This floor carries an electrical cabinet on a robot carriage accelerating at 11 m/s², 400 a year; in millimetres, the carriage plate covers x −297…227, y −131…104, with M6 threads at (130,−50), (130,22), (130,60), (216,−120), (−40,−120), (−200,−120) and 11 mm holes through it at (146,27), (214,−57.5), (162.5,−70), (193.5,16), (153,−100), and machinery needs x<115 with y>−107 free. It takes a 6.5 kg controller by M4 at (322,−175), (458,105); 2.3 kg of units at (251,−55), (279,115), (237,−177), (293,−131), (237,−117), (293,−71), (146,27), (184,113), (214,−57.5), (230,117.5), (162.5,−70), (193.5,16); sheet parts at (153,−188), (153,−100), (−130,−153), (−35,−153), (60,−153); a board on M3 standoffs, pressed flush from below into 4.2 mm holes, at (185±20,−142±53); and M5 for earth at (300,−192) and a cable chain at (−291,−179.5), (−291,−136.5). Covers 2.5 thick, leaning inward 3°, have outsides at y −215, y 141 and x 490, 4 above the plate, with M4 screws 20 above it: front x −201, −66, 68, 138, 297, 457; end y −150, 80; back x 297, 457.

The controller hangs beyond the carriage plate, so the floor is a shelf with 260 mm of overhang. I bend it from 3 mm DC01. Edges turned up 27 mm on front, end and back stiffen it, and they also take the cover screws. They lean inward by the covers' 3°, so that the covers lie flat on them and aren't pulled out of shape.

The plan is an L. The wide part holds the equipment. A strip about 105 mm deep runs along the front to the cable chain and leaves the machinery free. The corners are cut back by 18 mm, which keeps the sheet out of the covers' rounded corners.

Most fixings can't be reached from below once the floor is down, so M4 and M5 clinch nuts are pressed in. Those under the floor stand out by 2 mm, and the 11 mm holes in the carriage plate make room for the five that lie over it. The laser cuts all holes in the flat. Those for the clinch nuts and standoffs are finished by drilling before powder coating, and they and the earth point are masked to keep bare metal.

The part in CadQuery (millimetres):

```python
"""Cabinet floor. x and y are the brief's; z = 339 is the top of the carriage plate, on which the floor lies."""

import math
import cadquery as cq

CLEAR = {3: 3.4, 4: 4.5, 5: 5.5, 6: 6.6, 8: 9, 10: 11}
CLINCH_HOLE = {4: 5.4, 5: 6.4}
CARRIAGE_TOP = 339
FLOOR_T, FLOOR_X = 3, 120
FLOOR_SCREWS = [(130, -50), (216, -120), (130, 22), (130, 60), (-200, -120), (-40, -120)]
HOOD_Z = 343
HOOD_Y = (-215, 141)
HOOD_WALL = 2.5
HOOD_DRAFT = 3
HOOD_SIDE = [(108, HOOD_Z), (490, HOOD_Z), (477, 592), (245, 620), (170, 565)]
LEAN = math.tan(math.radians(HOOD_DRAFT))
COVER_SCREW_Z = 359
HOOD_SCREWS, SIDE_SCREWS, END_SCREWS = (138, 297, 457), (-201, -66, 68), (-150, 80)
DRIVE_COVER_SCREWS = [(x, -153) for x in (-130, -35, 60)]
CABINET = {"Controller": (390, -35, 150, 270, 195), "Power supply": (265, 30, 42, 160, 97), "Breaker": (265, -154, 70, 36, 82),
           "Contactor": (265, -94, 70, 36, 85), "Mains filter": (165, 70, 52, 76, 40), "Braking resistor": (222, 30, 30, 165, 60), "Safety relay": (178, -27, 45, 76, 111)}
BOARD_AT = (185, -142)
BOARD_HOLES = (40, 106)
BULKHEAD_SCREWS = [(153, y) for y in (-188, -100)]
EARTH_STUD = (300, -192)
CHAIN = {"Wide": (35, 36, 65, 31.5), "Narrow": (32, 28, 50, 34)}
CHAIN_TONGUE = 24
TRAVERSE_CHAIN_Y = -158
TRAVERSE_CHAIN_END = -758 + (21 - 9) * CHAIN["Wide"][0]


def tongue_holes(size):
    """The two screws of a chain's end link: along the chain from its pin, and across."""
    pitch, _, width, _ = CHAIN[size]
    return [(pitch + CHAIN_TONGUE / 2, side * (width / 2 - 11)) for side in (-1, 1)]


def unit_screws(x, y, length, width, _):
    return [(x + side * (length / 2 - 7), y + side * (width / 2 + 5)) for side in (-1, 1)]


def unit_feet():
    return [p for unit in CABINET.values() for p in unit_screws(*unit)]


shift = HOOD_WALL + 0.05 - LEAN * (HOOD_Z - CARRIAGE_TOP)
front, back, end, z, lip = HOOD_Y[0] + shift, HOOD_Y[1] - shift, HOOD_SIDE[1][0] - shift, CARRIAGE_TOP, 27
lean = LEAN * lip
bend = math.radians(90 + HOOD_DRAFT)
outer, inner = 2 * FLOOR_T, FLOOR_T  # bend radii
cut = outer * math.tan(bend / 2)  # from the sharp corner to the start of the bend


def flange(origin, inward, along, length):
    """A leaning flange with its bend, from the sharp corner at origin."""

    def arc(radius, angle):
        return cut - radius * math.sin(angle), outer - radius * math.cos(angle)

    draft = math.radians(HOOD_DRAFT)
    return (
        cq.Workplane(cq.Plane(origin, inward, along))
        .moveTo(cut, 0)
        .threePointArc(arc(outer, bend / 2), arc(outer, bend))
        .lineTo(lean, lip)
        .lineTo(lean + FLOOR_T * math.cos(draft), lip - FLOOR_T * math.sin(draft))
        .lineTo(*arc(inner, bend))
        .threePointArc(arc(inner, bend / 2), arc(inner, 0))
        .close()
        .extrude(length)
    )


def holes(points, d):
    return cq.Workplane("XY", origin=(0, 0, z)).pushPoints(points).circle(d / 2).extrude(FLOOR_T)


floor = (
    cq.Workplane("XY", origin=(0, 0, z))
    .polyline([(-345, front + cut), (end - 18, front + cut), (end - 18, front + 18), (end - cut, front + 18), (end - cut, back - 18), (end - 18, back - 18),
               (end - 18, back - cut), (128, back - cut), (128, back - 18), (FLOOR_X, back - 18), (FLOOR_X, -108), (-345, -108)])
    .close()
    .extrude(FLOOR_T)
)
for a, b in ((-228, 100), (124, end - 22)):
    floor = floor.union(flange((a, front, z), (0, 1, 0), (1, 0, 0), b - a))
floor = floor.union(flange((end, front + 22, z), (-1, 0, 0), (0, 1, 0), back - front - 44))
floor = floor.union(flange((end - 22, back, z), (0, -1, 0), (-1, 0, 0), end - 22 - 140))

chain_screws = [(TRAVERSE_CHAIN_END + along, TRAVERSE_CHAIN_Y + over) for along, over in tongue_holes("Wide")]
board = cq.Workplane("XY", origin=(*BOARD_AT, z)).rarray(*BOARD_HOLES, 2, 2).circle(4.2 / 2).extrude(FLOOR_T)
floor = (
    floor.cut(holes(FLOOR_SCREWS, CLEAR[6]))
    .cut(holes(DRIVE_COVER_SCREWS + BULKHEAD_SCREWS + unit_feet(), CLINCH_HOLE[4]))
    .cut(board)
    .cut(holes(chain_screws, CLINCH_HOLE[5]))
    .cut(holes([EARTH_STUD], CLEAR[5]))
)

# Screw places on the leaning front, end and back of the covers
rise = LEAN * (COVER_SCREW_Z - HOOD_Z)
COVER_SCREWS = [
    (cq.Plane((0, HOOD_Y[0] + rise, COVER_SCREW_Z), (1, 0, 0), (0, 1, -LEAN)), HOOD_SCREWS + SIDE_SCREWS),
    (cq.Plane((HOOD_SIDE[1][0] - rise, 0, COVER_SCREW_Z), (0, 1, 0), (-1, 0, -LEAN)), END_SCREWS),
    (cq.Plane((0, HOOD_Y[1] - rise, COVER_SCREW_Z), (1, 0, 0), (0, -1, -LEAN)), HOOD_SCREWS[1:]),
]
for wall, places in COVER_SCREWS:
    floor = floor.cut(cq.Workplane(wall).pushPoints([(u, 0) for u in places]).circle(CLINCH_HOLE[4] / 2).extrude(8))

result = floor
```
